Inside a vehicle axle, a fixed seal housing needs its air supply. The line is fitted to the housing in the works; a fitter later leads it by hand to a fitting in the axle wall and cuts it to length.

- Socket in the housing: 3.3 mm bore, 4 mm deep, parallel to the axle shaft and 27.4 mm from its axis.
- During fitting, shims with a 66 mm bore must pass over the line.
- An axle shaft of 36.8 mm turns in the middle.
- The wall fitting is up to 120 mm of line away.
- Air at up to 10.3 bar; hot gear oil outside.
- It has to hold its shape once bent, with no clips.
- One goes into each of 2,000 axles a year.

Once led out to the wall, the line could not pass the shims, so I supply it curled. It rises 7 mm from the socket's floor, turns through one bend of 7 mm radius and then runs round the axle for 300° at 26.5 mm radius, with a 10 mm straight tail. Everything stays within 30 mm of the axis, inside the 33 mm of the shims, and about 6 mm clear of the axle shaft.

Curl and tail hold 149 mm of tube, so there is some to trim.

Plastic line would need clips and could touch the shaft. Mild steel stays where it is bent and can be brazed into the socket. At 3.2 mm with a 0.5 mm wall it bends by hand. Pressure hardly matters: 1.03 MPa x 1.1 mm / 0.5 mm is about 2 MPa in the wall.

CAD program (OpenSCAD, mm):

```openscad
// Air tube.

$fn = 96;
eps = 0.01;

TUBE_D = 3.2;
TUBE_WALL = 0.5;
TUBE_RISE = 7;
TUBE_BEND = 7;
CURL_R = 26.5;
CURL_ANGLE = 300;
TUBE_TAIL = 10;
SOCKET_AT = [-TUBE_BEND, CURL_R];

curl_z = TUBE_RISE + TUBE_BEND;
curl_lap = 0.02; // degrees that the curl runs into the bend

module tube_section() {
    difference() {
        circle(d = TUBE_D);
        circle(r = TUBE_D / 2 - TUBE_WALL);
    }
}

// Up from the floor of the socket, then round the axle.
module tube() {
    // rise
    translate(SOCKET_AT)
        linear_extrude(TUBE_RISE + eps)
            tube_section();

    // bend
    translate([0, CURL_R, TUBE_RISE])
        rotate([90, 0, 0])
            rotate(90)
                rotate_extrude(angle = 90)
                    translate([TUBE_BEND, 0])
                        tube_section();

    rotate(90 - CURL_ANGLE) {
        // curl
        translate([0, 0, curl_z])
            rotate_extrude(angle = CURL_ANGLE + curl_lap, $fn = 192)
                translate([CURL_R, 0])
                    tube_section($fn = 96);

        // tail
        translate([CURL_R, eps, curl_z])
            rotate([90, 0, 0])
                linear_extrude(TUBE_TAIL + eps)
                    tube_section();
    }
}

tube();
```
